A servo arm turns on the deck of a small tracked robot. This piece lifts the arm's base bearing above the deck. Origin: the turning axis at the deck's top face, x forward, in mm.

- Deck screws: M3 at (−24, ±44) and (40, ±42.5).
- It must not slide on the deck, nor fit back to front.
- Top face at 18.5, carrying a spacer 34 across.
- Through the top, round the axis: four M3 screws on a 14 circle at 0 and 90 degrees, and four on a 22 circle at 45 degrees.
- Keep 10 free below the top for screw ends.
- Screw heads on the turning part sweep 1 above the top face, out to a radius of 25.4.
- Tilting load from the arm: 1.8 N m, forward or to either side.
- Yearly need: 1,500.

At 1,500 a year I avoid a press tool: it is laser-cut from 2 mm aluminium 5052-H32 and bent into a table with two walls and four feet. The feet are bent first, then the walls. Small round reliefs separate each foot's bend from its wall. The top stays flat, so the turning screw heads pass over it.

The walls stand 66 mm apart over their outsides, which leaves the feet outside them in reach of a driver. Tilting forward puts 1,800 / 64 / 2 = 14 N on each screw. The screw is about 12 mm from the wall and the foot is 19 mm wide, so the bend sees 168 / 12.7 = 13 MPa.

The feet have slots, and each screw stands at its slot's outer end. The front pair stops the bridge one way and the rear pair the other. The slots keep the two different pitches, 85 and 88 mm, so turned round the bridge misses its holes by 1.5 mm a side.

CAD program (CadQuery, mm):

```python
"""Bridge. From the middle of its feet."""

import math
import cadquery as cq

T = 2  # all plates
BEND_R = 2
BEND = BEND_R + T
M3_CLOSE = 3.2
M3_CLEAR = 3.4
HORN_PCD = 14
HORN_HOLES = [(HORN_PCD / 2 * i, HORN_PCD / 2 * j) for i, j in ((1, 0), (0, 1), (-1, 0), (0, -1))]
BRIDGE_X, BRIDGE_W, BRIDGE_H, FOOT_W = -3, 66, 18.5, 16.5
BRIDGE_SCREWS = [(-32, 44), (32, 42.5)]
BASE_X = -8
HUB_PCD = 22


def polar(radius, angle, centre=(0, 0)):
    return (centre[0] + radius * math.cos(math.radians(angle)), centre[1] + radius * math.sin(math.radians(angle)))


def bend(start, angle, length):
    """A square bend whose axis begins at start and runs along x; its section spans 90 degrees from angle."""
    return (
        cq.Workplane("YZ", origin=start)
        .moveTo(*polar(BEND_R, angle))
        .lineTo(*polar(BEND, angle))
        .threePointArc(polar(BEND, angle + 45), polar(BEND, angle + 90))
        .lineTo(*polar(BEND_R, angle + 90))
        .threePointArc(polar(BEND_R, angle + 45), polar(BEND_R, angle))
        .close()
        .extrude(length)
    )


HUB_HOLES = [polar(HUB_PCD / 2, 45 + 90 * k) for k in range(4)]

half, end, toe, nose, gap, slot_end = BRIDGE_W / 2, 39, 18, 17, (-25, 3), 24
top = BRIDGE_H - BEND

side = (
    cq.Workplane("XZ", origin=(0, half, 0))
    .polyline([(-end, BEND), (end, BEND), (end, 7), (22, top), (-end + 1, top), (-end, 9)])
    .close()
    .extrude(T)
)
side = side.edges(cq.selectors.NearestToPointSelector((end, half - T / 2, 7))).fillet(2)
side = side.edges(cq.selectors.NearestToPointSelector((-end, half - T / 2, 9))).fillet(5)
side = (
    side.pushPoints([(-toe - T / 2, BEND), (toe + T / 2, BEND)])
    .circle(T / 2)  # reliefs
    .cutBlind(T)
    .moveTo(24.5, 9)
    .circle(M3_CLEAR / 2)
    .cutBlind(T)
)

for a, b in ((-end + 1, gap[0]), (gap[1], nose)):
    side = side.union(bend((a, half - BEND, top), 0, b - a))

for i, (x, y) in zip((-1, 1), BRIDGE_SCREWS):
    a, b = sorted((i * (toe + T), i * end))
    near, far = half + BEND_R, half + FOOT_W - 1
    slot_a, slot_b = i * slot_end, x - BRIDGE_X
    foot = (
        cq.Workplane("XY")
        .moveTo((a + b) / 2, (near + far) / 2)
        .rect(b - a, far - near)
        .extrude(T)
        .edges("|Z and >Y")
        .fillet(4)
        .moveTo((slot_a + slot_b) / 2, y)
        .slot2D(abs(slot_b - slot_a) + M3_CLEAR, M3_CLEAR)
        .cutBlind(T)
    )
    side = side.union(bend((a, near, BEND), 180, b - a)).union(foot)

# Four holes for the 25T disc horn, around the centre hole, and four for the hub
plate = (
    cq.Workplane("XY", origin=(0, 0, BRIDGE_H - T))
    .moveTo((nose - end + 1) / 2, 0)
    .rect(nose + end - 1, 2 * (half - BEND))
    .extrude(T)
    .center(BASE_X - BRIDGE_X, 0)
    .circle(7 / 2)
    .pushPoints(HORN_HOLES)
    .circle(M3_CLOSE / 2)
    .pushPoints(HUB_HOLES)
    .circle(M3_CLEAR / 2)
    .cutBlind(T)
)

result = plate.union(side).union(side.mirror("XZ"))
```
